A robot floor track is bolted together from welded sections. Each section needs an end piece that joins its two side beams and mates with the next section.

Datum: y from the track's middle, z from the floor.
- Beams: 80 x 140 tubes centred at y = ±360, z from 50 to 190, welded on.
- Seats for rail and rack lie on the beams at z = 190 and run to the section's very ends: y from -390 to -350 and from 300 to 390.
- Mating pattern: M16 bolts at y = ±296 and ±424, z = 66 and 126; 12 mm dowels at y = ±424, z = 96.
- A cable chain in its tray passes through: y from -273 to 131, z from 50 to 175.
- Moving drive parts and switches pass above z = 145 at y from 200 to 275, and above z = 155 from there to y = 310.
- The chain's lines and tow bracket rise to the carriage and travel with it: above z = 175 at y from 110 to 131, and above z = 135 from there to y = 200.
- A lid rests at z = 214, from the front beam to about y = 100. A person may step on its free edge with 1,000 N.
- The mating face sets the section's length and carries earth current.
- 480 a year.

One plate can do all of this: hold the beams' gauge, carry the bolts and support the lid. It is laser-cut from S235 with stock on the outer face. After welding and stress relief that face is milled, which leaves 12 mm, and the dowel holes are reamed. The face stays bare for the earth path.

A sill 28 mm deep joins the beams below the chain. Above it an arm reaches from the front beam only, because the rear must stay open for the drive and the moving lines. The arm is 32 mm deep at its root and tapers to 12 mm at y = 95. A foot at its tip gives 1,000 x 371/2,048 = 181 MPa at the root, under the 235 MPa yield.

Ears on both sides of each beam hold the bolts where a wrench reaches them. Four 6.6 mm holes in the sill take tooling screws.

The model, in OpenSCAD:

```openscad
// Joint flange.
// Ends both beams and holds their gauge; the chain passes between its sill and the arm that carries the lid.
// Its outer face is milled after welding and left bare, so that it sets the module's length and bonds it to the next.

$fn = 96;

BEAM_W = 80;
BEAM_H = 140;
BEAM_Y = 360;
BEAM_Z = 50;
BEAM_IN = BEAM_Y - BEAM_W / 2;
BEAM_OUT = BEAM_Y + BEAM_W / 2;
BEAM_TOP = BEAM_Z + BEAM_H;
CROSS_H = 30;
SILL_Z = BEAM_Z - CROSS_H;
FLANGE_T = 12;
EAR = 44;
EAR_TOP = 150;
FLANGE_BOLTS = [for (s = [1, -1], y = [-64, 64], z = [66, 126]) [s * (BEAM_Y + y), z]];
FLANGE_DOWELS = [for (s = [1, -1]) [s * (BEAM_Y + 64), 96]];
FLANGE_TOOLING = [for (y = [-230, -80, 80, 230]) [y, SILL_Z + 14]];
PANEL_Z = 214;
BEARER_ROOT = 32;
BEARER_TIP = 12;
BEARER_TAPER_Y = -200;
BEARER_END_Y = 95;
BEARER_HOOK = 20;
CLEAR_6 = 6.6;
CLEAR_16 = 17.5;
DECK_ARM = [
    [BEARER_TAPER_Y, PANEL_Z - BEARER_ROOT],
    [BEARER_END_Y, PANEL_Z - BEARER_TIP],
    [BEARER_END_Y, PANEL_Z],
    [2 - BEAM_IN, PANEL_Z]
];

module drill(points, d) {
    for (p = points)
        translate(p) circle(d = d);
}

// A polygon with all its corners, outer and inner, rounded.
module outline(points, radius) {
    offset(r = -radius) offset(delta = radius)
        offset(r = radius) offset(delta = -radius)
            polygon(points);
}

// An upright slot, measured over its ends.
module slot(length, width) {
    hull()
        for (s = [-1, 1])
            translate([0, s * (length - width) / 2]) circle(d = width);
}

module joint_flange() {
    outer = [
        [BEAM_OUT + 20, SILL_Z],
        [BEAM_OUT + EAR, SILL_Z + 24],
        [BEAM_OUT + EAR, EAR_TOP],
        [BEAM_OUT + 8, BEAM_TOP]
    ];
    inner = concat(
        [
            [BEAM_IN - 8, BEAM_TOP],
            [BEAM_IN - 8, EAR_TOP],
            [BEAM_IN - EAR, EAR_TOP],
            [BEAM_IN - EAR, BEAM_Z - 2],
            [EAR - BEAM_IN, BEAM_Z - 2],
            [EAR - BEAM_IN, PANEL_Z - BEARER_ROOT]
        ],
        DECK_ARM,
        [[-BEAM_IN - BEARER_HOOK, BEAM_TOP]]
    );
    outer_mirrored = [for (i = [len(outer) - 1 : -1 : 0]) [-outer[i][0], outer[i][1]]];

    rotate([90, 0, 90])
        linear_extrude(height = FLANGE_T)
            difference() {
                outline(concat(outer, inner, outer_mirrored), 5);
                for (y = [-BEAM_Y, BEAM_Y])
                    translate([y, BEAM_Z + BEAM_H / 2])
                        slot(BEAM_H - 35, BEAM_W - 30);
                drill(FLANGE_BOLTS, CLEAR_16);
                drill(FLANGE_DOWELS, 12);
                drill(FLANGE_TOOLING, CLEAR_6);
            }
}

joint_flange();
```
